Two swinging arms carry a mobile robot's driven wheels. This part joins them, so that both swing together and the wheels keep the robot from rolling sideways.

Measure from the wheel axle: x forward, z up.

- The arms' inner faces are 320 mm apart, and each arm is 30 mm thick.
- Each arm has a level row of holes at z = -18, centred on x = 85: two for M6 x 45 screws, 18 mm apart, and two reamed for 6 x 45 mm dowels, 46 mm apart.
- Worst load: one wheel takes the axle's whole 490 N on a 5 mm bump. With the wheels 225 mm behind the pivot, this twists the part with 55 N m.
- The part rises and falls 5 mm. Fixed openings round it end at x = 123, where they run from z = -33 to -3, and grow taller toward the rear; a camera frame ends at x = 50.
- Indoor use, 200 a year.

Twist is the load that matters: 55 N m between the two arms. A plain flat bar of 6061-T6, 60 x 15 mm, carries it with 55,000 / (0.282 x 60 x 15²) = 14 MPa. Over 320 mm it turns about 0.7°, or 2.7 mm between the wheels.

The 15 mm height leaves at least 4 mm above and below at full swing. The 60 mm width starts 5 mm from the camera frame.

The bar is sawn to length, and all machining is in its two ends. The outer holes are reamed for the dowels, which take the twist as a couple: 55 N m / 46 mm = 1.2 kN each, or 42 MPa in shear. The two M6 threads between them pull the joint closed. All holes are 17 mm deep, for the 15 mm of screw and dowel that passes the arm.

CAD program (CadQuery, mm):

```python
"""Axle tie. Drawn on end: z runs along the bar from one arm's inner face to the other, and y is up in the robot.
The origin is the middle of one end, which lies at x = 85, z = -18 from the wheel axle."""

import cadquery as cq

ARM_Y = 175
ARM_T = 30
TIE = (60, 15)
TIE_HOLES, TIE_THREAD, TIE_DOWELS, TIE_DOWEL = 18, 17, 46, (6, 45)
TIE_L = 2 * ARM_Y - ARM_T

tie = cq.Workplane("XY").box(*TIE, TIE_L, centered=(True, True, False))
for end in ("<Z", ">Z"):
    tie = (
        tie.faces(end).workplane(origin=(0, 0, 0))
        .rarray(TIE_HOLES, 1, 2, 1)
        .hole(6, TIE_THREAD)
        .faces(end).workplane(origin=(0, 0, 0))
        .rarray(TIE_DOWELS, 1, 2, 1)
        .hole(TIE_DOWEL[0], TIE_THREAD)
    )

result = tie
```
